Fog leaves a robot's mast by four tubes that rise from a PVC hub at 16°. Each tube needs a joint that holds it firmly to the hub, so 1,200 joints are made a year.

Distances are along the tube's axis, from the hub's centre.

- Hub: a flat seat at 36 mm, in a round recess of 30.1 mm, with a 21 mm passage behind it. The hub's wall is at about 42 mm.
- Tube: PVC pipe, 25 mm outside, 21 mm inside, its mouth at 184 mm.
- People will knock or grab the tubes: 30 N sideways at the mouth.
- Condensed disinfectant must run back down without collecting at the joint.
- The joint is in plain sight and is never taken apart.

The hub's recess is only about 6 mm deep on the axis, too little to hold a tube by itself. This socket gives the tube a longer grip. It is turned from PVC bar, so that hub, socket and tube can all be solvent-cemented.

It is 30 mm across and 30 mm long. The tube goes 22 mm deep into a bore of 25.1 mm, with 0.1 mm for the cement, and stops on an 8 mm thick floor. The floor's bore is 21 mm, the same as the tube and the hub's passage, so no step holds back the condensate.

With 30 N at the mouth, the thin wall just beyond the floor carries 30 × 140 = 4,200 N mm over 1,350 mm³, about 3 MPa. That is little for PVC. The cement in the shallow recess is the weaker place, and should be pull-tested.

Small chamfers at both ends lead the parts in and take off the sharp edge.

The model, in FreeCAD:

```python
"""Outlet socket. z runs outward along the tube's axis, from 0 at the hub's seat, which is 36 mm from the hub's centre."""

import FreeCAD as App
import Part
from FreeCAD import Vector

CEMENT_PLAY = 0.1
SOCKET_D, SOCKET_FROM, SOCKET_TO, SOCKET_FLOOR = 30, 36, 66, 8
TUBE_D = 25
TUBE_WALL = 2


def turned(*outline):
    """A body of revolution about z, from (diameter, z) corners."""
    points = [Vector(d / 2, 0, z) for d, z in outline]
    profile = Part.Face(Part.makePolygon(points + points[:1]))
    return profile.revolve(Vector(0, 0, 0), Vector(0, 0, 1), 360)


TUBE_BORE = TUBE_D - 2 * TUBE_WALL

length, socket = SOCKET_TO - SOCKET_FROM, TUBE_D + CEMENT_PLAY

result = turned((TUBE_BORE, 0), (SOCKET_D - 1, 0), (SOCKET_D, 0.5), (SOCKET_D, length - 0.5), (SOCKET_D - 1, length), (socket + 1, length),
                (socket, length - 0.5), (socket, SOCKET_FLOOR), (TUBE_BORE, SOCKET_FLOOR))
Part.show(result)
```
